This is the cylinder body of a three-jaw air gripper. Depths run back from its front face; angles are seen from the front, 90° up. Places lie on a 44 mm circle unless stated. Sizes in mm.
- Guide in front: 29.9 spigot, 2 long; 3 mm pin at 290°; M3 x 30 bolts from behind on a 45 circle at 10°, 130°, 250°, 6 into it.
- Stem 15.94, seal 16 x 20 x 2.5.
- Piston 31.85, seal 32, 12.5 long, travel 5.3 behind a stop at 10.
- Cap from 27.8 to 34.5: 32.85, rear rim 34.85 by 1.5, DIN 472-35 circlip.
- Pusher at 39: 34.9 spigot, 2.7 long; pin at 300°; M4 bolts at 90°, 210°, 330°, 6.4 in.
- Mounting at 30°, 150°, 270°: M5 from behind or M4 right through.
- M5 air fittings at 180°; a 4 mm round switch at 70° or 110°, as the user chooses.
- 6 bar; 1,000 a year.

A switch that may sit at either of two angles needs two undercut grooves. At 1,000 a year an extruded section gives them for the price of a die, so the body is sawn from 6063 bar, bored and hard anodised. Each groove is 4.3 mm round with a 3.2 mm mouth, which a 4 mm switch cannot leave sideways.

The bore steps from 32 mm for the piston to 33 for the cap and 35 for the circlip and pusher. The piston's seal therefore enters without touching the port or the circlip groove, and 20° lead-ins close it gently. Bored in one chucking, stem bore, cylinder and rear recess share an axis.

The M3 bolt heads sink 15 mm, so that 30 mm bolts reach the guide. Their counterbores leave 3 mm of wall beside the cap's seat; at 6 bar that is about 0.6 x 33 / (2 x 3) = 3.3 MPa. Beside the circlip's groove only 1 mm is left, but that lies behind the cap's gasket, free of air pressure.

The part in CadQuery (millimetres):

```python
"""Body. Origin: the front face."""

import math
import cadquery as cq

STROKE = 5.3  # of the piston: the jaws' stroke and the play of wedge and slides
JAW_ANGLE = 90  # the first of three, seen from the jaw end
LEAD = 0.5  # lead-in chamfer
BREAK = 0.3  # small lead-in chamfer
EDGE = 0.2  # broken edge
PITCH = {2: 0.4, 2.5: 0.45, 3: 0.5, 4: 0.7, 5: 0.8, 10: 1}  # M10 is the fine thread
PACKING_PLAY = 0.4
BOLT_CIRCLE = 44
MOUNT_ANGLE = 30
MOUNT_THREAD = 5
MOUNT_THREAD_DEPTH = 10
MOUNT_CORE = 4.2
TIE_ANGLE = 10
TIE_CIRCLE, TIE_HOLE, TIE_CBORE, TIE_CBORE_DEPTH = 45, 3.4, 6, 15
REAR_BOLT = 4
REAR_THREAD_DEPTH = 8
PIN_D = 3
PIN_SEAT = 5
PIN_ANGLE, REAR_PIN_ANGLE = 290, 300  # they clock the guide and the pusher
PIN_PILOT = 2.8
PIN_TIGHT = 2.98
TAP_RUNOUT = 3  # pitches of core hole under a blind thread
SPIGOT_D, SPIGOT_L, SPIGOT_GAP = 30, 2, 0.2
STEM_D = 16
BODY_D, BODY_L = 54, 39
BORE, WALL = 32, 10  # cylinder, and its front wall
STEM_SEAL, STEM_SEAL_Z = (16, 20, 2.5), 4.8  # packings: bore, outside, width
BORE_END, BORE_LEAD = 25.5, 1.4  # the cylinder ends in a 20 degree lead-in, ahead of the rear port
CAP_D = 33  # the cap's seat, which the piston's seal passes without touching
RING_BORE = 35  # takes the circlip, clears the cap's gasket and centres the pusher
SEAL_LEAD = (0.4, 1.1)  # 20 degree lead-in for a seal: radial, axial
RING = dict(groove=37, t=1.5, lug=5.4, back=3.4, hole=2.5, gap=6.8)  # DIN 472 35 x 1.5
RING_PLAY = 0.3  # end play of the cap; the air holds it against its circlip
RING_GROOVE_PLAY = 0.2  # a circlip's groove is so much wider than the ring, and still H13 when anodised
PORT, PORT_DEPTH, PORT_SPOT, PORT_SPOT_DEPTH, PORT_HOLE = 5, 5, 10, 0.6, 1.5  # M5 air ports
PORT_INSET = 1  # of the front port from the wall, where the piston's rim never comes
GROOVE_ANGLES, GROOVE_R = (70, 110), 22.8
GROOVE_D = 4.3  # takes a 4 mm round switch
GROOVE_MOUTH, LIP_H, VEE_FOOT, VEE_ANGLE = 3.2, 2, 5.8, 45  # LIP_H: from the groove's centre to the vee's floor
PISTON_L = 12.5
CAP_L = 6.7
RIM_T = 1.5  # the cap's rim, between shoulder and circlip
CAP_SEAT = WALL + STROKE + PISTON_L  # in the body
CAP_SHOULDER = CAP_SEAT + CAP_L - RIM_T - RING_PLAY  # in the body
PORT_DEPTHS = (WALL + PORT_INSET, CAP_SEAT)  # in the body: closes, opens


def polar(r, angle):
    return r * math.cos(math.radians(angle)), r * math.sin(math.radians(angle))


def three(circle, first):
    """Three evenly spaced places on a circle."""
    return [polar(circle / 2, first + k * 120) for k in range(3)]


def core_depth(d, depth):
    """How deep the core hole of a blind thread goes at its full diameter."""
    return depth + TAP_RUNOUT * PITCH[d]


def point(d):
    """Length of a 140 degree drill point."""
    return d / 2 * math.tan(math.radians(20))


def turned(*outline):
    """A turned piece from the corners of its half section, as (diameter, z)."""
    return (
        cq.Workplane("XZ")
        .polyline([(d / 2, z) for d, z in outline])
        .close()
        .revolve(360, (0, 0, 0), (0, 1, 0))
    )


def stepped(mouth, d, depth, core, core_end, tip=0):
    """A stepped hole, down from the origin, with a 90 degree countersink, mouth across."""
    return turned(
        (0, 0), (mouth, 0), (d, -(mouth - d) / 2), (d, -depth),
        (core, -depth), (core, -core_end), (0, -core_end - tip))


def tapped(d, depth):
    """A blind thread, down from the origin, on its core hole."""
    core = d - PITCH[d]
    return stepped(d + 2 * EDGE, d, depth, core, core_depth(d, depth), point(core))


def pin_hole(d, depth):
    """A reamed blind hole, down from the origin, on its pilot hole."""
    return stepped(PIN_D + 2 * BREAK, d, depth, PIN_PILOT, depth + LEAD, point(PIN_PILOT))


def packing_gland(packing, z, inside=False):
    """A packing's groove as (root diameter, front, width)."""
    bore, outside, width = packing
    return outside if inside else bore, z, width + PACKING_PLAY


def inner_groove(d, z, width):
    return cq.Workplane("XY", origin=(0, 0, -z)).circle(d / 2).extrude(-width)


STEM_GLAND = packing_gland(STEM_SEAL, STEM_SEAL_Z, inside=True)
RING_GROOVE = (RING["groove"], CAP_SEAT + CAP_L - RING_GROOVE_PLAY, RING["t"] + RING_GROOVE_PLAY)


def switch_groove():
    """A round switch groove on the x axis, with its mouth and vee."""
    flare = LIP_H * math.tan(math.radians(VEE_ANGLE))
    section = cq.Workplane("XY", origin=(GROOVE_R, 0, 0))
    groove = section.circle(GROOVE_D / 2).extrude(-BODY_L)
    mouth = (
        cq.Workplane("XY", origin=(GROOVE_R, 0, 0))
        .moveTo(LIP_H / 2, 0)
        .rect(LIP_H, GROOVE_MOUTH)
        .extrude(-BODY_L)
    )
    vee = (
        cq.Workplane("XY", origin=(GROOVE_R, 0, 0))
        .polyline([(LIP_H, -VEE_FOOT / 2), (2 * LIP_H, -VEE_FOOT / 2 - flare), (3 * LIP_H, 0), (2 * LIP_H, VEE_FOOT / 2 + flare), (LIP_H, VEE_FOOT / 2)])
        .close()
        .extrude(-BODY_L)
    )
    return groove.union(mouth).union(vee)


recess = SPIGOT_L + SPIGOT_GAP
radial, axial = SEAL_LEAD

# the extruded section
body = cq.Workplane("XY").circle(BODY_D / 2).extrude(-BODY_L)
for angle in GROOVE_ANGLES:
    body = body.cut(switch_groove().rotate((0, 0, 0), (0, 0, 1), angle))

# the turned inside
body = body.cut(turned(
    (0, 0), (SPIGOT_D + 2 * BREAK, 0), (SPIGOT_D, -BREAK), (SPIGOT_D, -recess), (STEM_D + 2 * LEAD, -recess), (STEM_D, -recess - LEAD),
    (STEM_D, -WALL), (BORE, -WALL), (BORE, -BORE_END), (CAP_D, -BORE_END - BORE_LEAD), (CAP_D, axial - CAP_SHOULDER),
    (CAP_D + 2 * radial, -CAP_SHOULDER), (RING_BORE, -CAP_SHOULDER), (RING_BORE, BREAK - BODY_L), (RING_BORE + 2 * BREAK, -BODY_L),
    (0, -BODY_L)))
body = body.cut(inner_groove(*STEM_GLAND)).cut(inner_groove(*RING_GROOVE))

# holes from the rear face
mount_hole = stepped(MOUNT_THREAD + 2 * EDGE, MOUNT_THREAD, MOUNT_THREAD_DEPTH, MOUNT_CORE, BODY_L)
tie_hole = turned(
    (0, 0), (TIE_CBORE, 0), (TIE_CBORE, -TIE_CBORE_DEPTH),
    (TIE_HOLE, -TIE_CBORE_DEPTH), (TIE_HOLE, -BODY_L), (0, -BODY_L))
for hole, places in (
    (mount_hole, three(BOLT_CIRCLE, MOUNT_ANGLE)),
    (tie_hole, three(TIE_CIRCLE, TIE_ANGLE)),
    (tapped(REAR_BOLT, REAR_THREAD_DEPTH), three(BOLT_CIRCLE, JAW_ANGLE)),
    (pin_hole(PIN_TIGHT, PIN_SEAT), [polar(BOLT_CIRCLE / 2, REAR_PIN_ANGLE)]),
):
    upward = hole.rotate((0, 0, 0), (1, 0, 0), 180)
    for x, y in places:
        body = body.cut(upward.translate((x, y, -BODY_L)))

# pin hole in the front face
body = body.cut(pin_hole(PIN_TIGHT, PIN_SEAT).translate((*polar(BOLT_CIRCLE / 2, PIN_ANGLE), 0)))

# air ports
port = (
    tapped(PORT, PORT_DEPTH)
    .union(cq.Workplane("XY").circle(PORT_SPOT / 2).extrude(2 * PORT_SPOT_DEPTH))
    .union(cq.Workplane("XY").circle(PORT_HOLE / 2).extrude(-(BODY_D - BORE) / 2))
    .rotate((0, 0, 0), (0, 1, 0), -90)
)
for z in PORT_DEPTHS:
    body = body.cut(port.translate((PORT_SPOT_DEPTH - BODY_D / 2, 0, -z)))

result = body
```
